This arm slides 12 mm out of a small box and carries the tool that pushes and pulls a switch with 8 N, 13 N at worst. From the middle of its front edge on the outer face, with depth inward, y toward the tool and z up, the guide has a floor at depth 4.3, lips at depth 2.6 below z −6.4 and above z 6.6, a rail edge at z −6.2 and a wall at z 8.3. A rib on its floor rises to depth 3.2 at z −5 to −3.5. The arm's plate runs in a slot in the box's wall, from z −5.4 to 5.4; that wall reaches in to depth 1.7, and the slot's closed end stops the arm's return at y 0. A 10-tooth gear, module 0.6, 20°, shift 0.3, lies at z −10.98, depth 2.7 to 6.8; its axis passes from y 16.63 to 4.63 and it gives up to 19 N, while another gear fills the space beyond depth 5.3. Travel ends on a wall that reaches y 9.7 at z 4 to 8. The tool's H-shaped root, 8.6 mm wide with a 3.8 mm neck, enters 8.2 mm deep from the outer face at y 17 to 22.6, with barbs 4.7 mm off centre at depth 6.35 to 7.9. The foot has a pocket of radius 6.95 about depth 4.85, flat at z −5.4, from y 15.7. Build 200,000 a year.

Rack, runners and tool socket all sit on one part, so it is injection moulded in acetal, which slides dry and makes good small teeth. Drawing it along the depth leaves the guiding faces without draft along the stroke. Only the notches for the tool's barbs undercut that draw; they are open at the foot's end, so a slide along y forms them.

The rack has nine teeth from y 2.9 to 18, which covers the gear at both ends of travel. It is 2.3 mm wide and ends at depth 5.0, clear of the other gear. With 19 N on a tooth's tip, 1.35 mm high and 1.44 mm thick at its root, bending is 19 × 1.35 / 0.79 = 32 MPa, about half of acetal's yield.

A narrow runner beside the rack, stepped at z −6.3, takes the cocking with 0.1 mm of play each way. The upper tongue prevents roll and is 9.7 mm long, so its end is the stop.

The foot is round with radius 6.65 to surround the socket, flat below, and has a 0.8 mm lead-in for its return into the pocket.

The part in FreeCAD (millimetres):

```python
"""Arm. Its origin is the middle of its front edge, on the outer face; x points outward, so depth is -x."""

import math
import FreeCAD as App
import Part
from FreeCAD import Vector

SIZE = 34.5  # of the box; here it only makes the cutters large enough
DRAFT = 0.5  # degrees, on the deep walls of the mouldings
STEP_Y = 24.5  # along y, from the box's front to the face that the arm comes out of
PLATE = 1.2
ARM_WIDTH = 10.4
ARM_PLATE = 2.3
ARM_LENGTH = 22.6
ARM_EDGE = 0.3
SLOT_Y = 1.6
STROKE = 12.0
ARM_LIP = (3.0, -3.4)  # depth under the outer face and top of the lip at the plate's lower edge
BEHIND_WALL = 1.9  # the lower runner begins this far under the outer face
RUNNER = (2.7, 4.2)  # depth of the faces that slide on the guide's lips and on its floor
RUNNER_Z = -6.3  # a step on each side of the lower runner: this narrow guide beside the rack takes all the cocking
RUNNER_EDGE = 0.2
TONGUE_Z = (4.0, 8.0)  # the upper runner only keeps the arm from rolling
TONGUE_LENGTH = STEP_Y - PLATE - SLOT_Y - STROKE  # it meets the wall that ends the travel at full stroke
RACK_WIDTH = 2.3
RACK_TEETH = 9
RACK_FIRST = 2.9  # middle of the first tooth
FOOT_Y = 15.9
FOOT_CENTRE = 4.85  # under the outer face
FOOT_R = 6.65
FOOT_LEAD_IN = (0.8, 0.6)  # on the foot and on its pocket's mouth
ROOT_Y = 16.9
ROOT_BAR = 1.9
ROOT_WIDTH = 8.8
ROOT_NECK = 4.0
ROOT_DEPTH = 8.2
ROOT_PLAY = 0.1
PRONG_BARB = (-6.35, -6.58, -7.0, -7.9)  # heel, crest and toe of the tool's barb along x: a 65 degree heel holds 13 N, and lets go for a change of tool
PRONG_REACH = 0.3  # past the socket's side
MODULE = 0.6
PRESSURE_ANGLE = 20
BACKLASH = 0.1
PITCH = math.pi * MODULE
RACK_LINE = -7.8  # z of the rack's pitch line


def block(x, y, z):
    """A box from one x, y and z to another."""
    return Part.makeBox(abs(x[1] - x[0]), abs(y[1] - y[0]), abs(z[1] - z[0]), Vector(min(x), min(y), min(z)))


def about(middle, width):
    return middle - width / 2, middle + width / 2


def outline(points):
    """A closed wire through the points."""
    return Part.makePolygon(points + points[:1])


def front_edges(shape):
    """The edges of the face with the lowest y."""
    return min(shape.Faces, key=lambda f: f.CenterOfMass.y).Edges


def root_section(end, play):
    """The H that joins a tool to the arm, on the arm's outer face."""
    wide, neck = ROOT_WIDTH / 2 - play, ROOT_NECK / 2 - play
    lip = (ROOT_Y + ROOT_BAR - play, ROOT_Y + 2 * ROOT_BAR + play)
    side = [(ROOT_Y + play, wide), (lip[0], wide), (lip[0], neck), (lip[1], neck), (lip[1], wide), (end, wide)]
    return outline([Vector(0, y, z) for y, z in side + [(y, -z) for y, z in reversed(side)]])


slope = math.tan(math.radians(PRESSURE_ANGLE))
root_z, tip_z = RACK_LINE + 1.25 * MODULE, RACK_LINE - MODULE
at_line = PITCH / 4 - BACKLASH / 4
at_root, at_tip = at_line + 1.25 * MODULE * slope, at_line - MODULE * slope
edge, outer, inner, rack = ARM_WIDTH / 2, -RUNNER[0], -RUNNER[1], -RUNNER[0] - RACK_WIDTH
lower = [(-BEHIND_WALL, ARM_LIP[1]), (-ARM_LIP[0], ARM_LIP[1]), (-ARM_LIP[0], -edge), (inner, -edge), (inner, RUNNER_Z), (rack, RUNNER_Z),
         (rack, root_z), (outer, root_z), (outer, RUNNER_Z), (-BEHIND_WALL, RUNNER_Z)]
upper = [(-BEHIND_WALL, TONGUE_Z[0]), (inner, TONGUE_Z[0]), (inner, TONGUE_Z[1]), (outer, TONGUE_Z[1]), (outer, edge), (-BEHIND_WALL, edge)]

# foot
half_flat = math.sqrt(FOOT_R**2 - edge**2)
flat_start = Vector(-FOOT_CENTRE - half_flat, FOOT_Y, -edge)
flat_end = Vector(-FOOT_CENTRE + half_flat, FOOT_Y, -edge)
foot_arc = Part.Arc(flat_end, Vector(-FOOT_CENTRE, FOOT_Y, FOOT_R), flat_start)
foot_wire = Part.Wire([foot_arc.toShape(), Part.LineSegment(flat_start, flat_end).toShape()])
foot = Part.Face(foot_wire).extrude(Vector(0, ARM_LENGTH - FOOT_Y, 0))
foot = foot.makeChamfer(FOOT_LEAD_IN[0], front_edges(foot))
foot = foot.cut(block((-ARM_EDGE, SIZE), (0, SIZE), about(0, SIZE)))
foot = foot.cut(block((-ARM_PLATE, 0), (ROOT_Y + 2 * ROOT_BAR, ARM_LENGTH), (edge, SIZE)))  # step beside the tool's rear bar

# plate
plate = block((-ARM_PLATE, 0), (0, ARM_LENGTH), about(0, ARM_WIDTH))
plate = plate.makeFillet(ARM_EDGE, [e for e in plate.Edges if e.CenterOfMass.x > -0.01 and e.CenterOfMass.y < ARM_LENGTH - 0.01])

runners = []
for section, length in ((lower, ARM_LENGTH), (upper, TONGUE_LENGTH)):
    runner = Part.Face(outline([Vector(x, 0, z) for x, z in section])).extrude(Vector(0, length, 0))
    runners.append(runner.makeChamfer(RUNNER_EDGE, front_edges(runner)))

# teeth of the rack
tooth_points = [(-at_root, root_z), (-at_tip, tip_z), (at_tip, tip_z), (at_root, root_z)]
tooth = Part.Face(outline([Vector(outer, y, z) for y, z in tooth_points])).extrude(Vector(-RACK_WIDTH, 0, 0))
teeth = [tooth.translated(Vector(0, RACK_FIRST + k * PITCH, 0)) for k in range(RACK_TEETH)]

arm = foot.multiFuse([plate] + runners + teeth).removeSplitter()

# tool socket, open at the sole
inset = ROOT_DEPTH * math.tan(math.radians(DRAFT))
socket_end = ARM_LENGTH + ROOT_BAR
socket_floor = root_section(socket_end - inset, inset).translated(Vector(-ROOT_DEPTH, 0, 0))
arm = arm.cut(Part.makeLoft([root_section(socket_end, 0), socket_floor], True, True))
arm = arm.cut(block((PRONG_BARB[0] + 0.05, PRONG_BARB[-1]), (ROOT_Y + 2 * ROOT_BAR, ARM_LENGTH), about(0, ROOT_WIDTH + 2 * (PRONG_REACH + ROOT_PLAY))))  # notches for the tool's barbs

result = arm.removeSplitter()
Part.show(result)
```
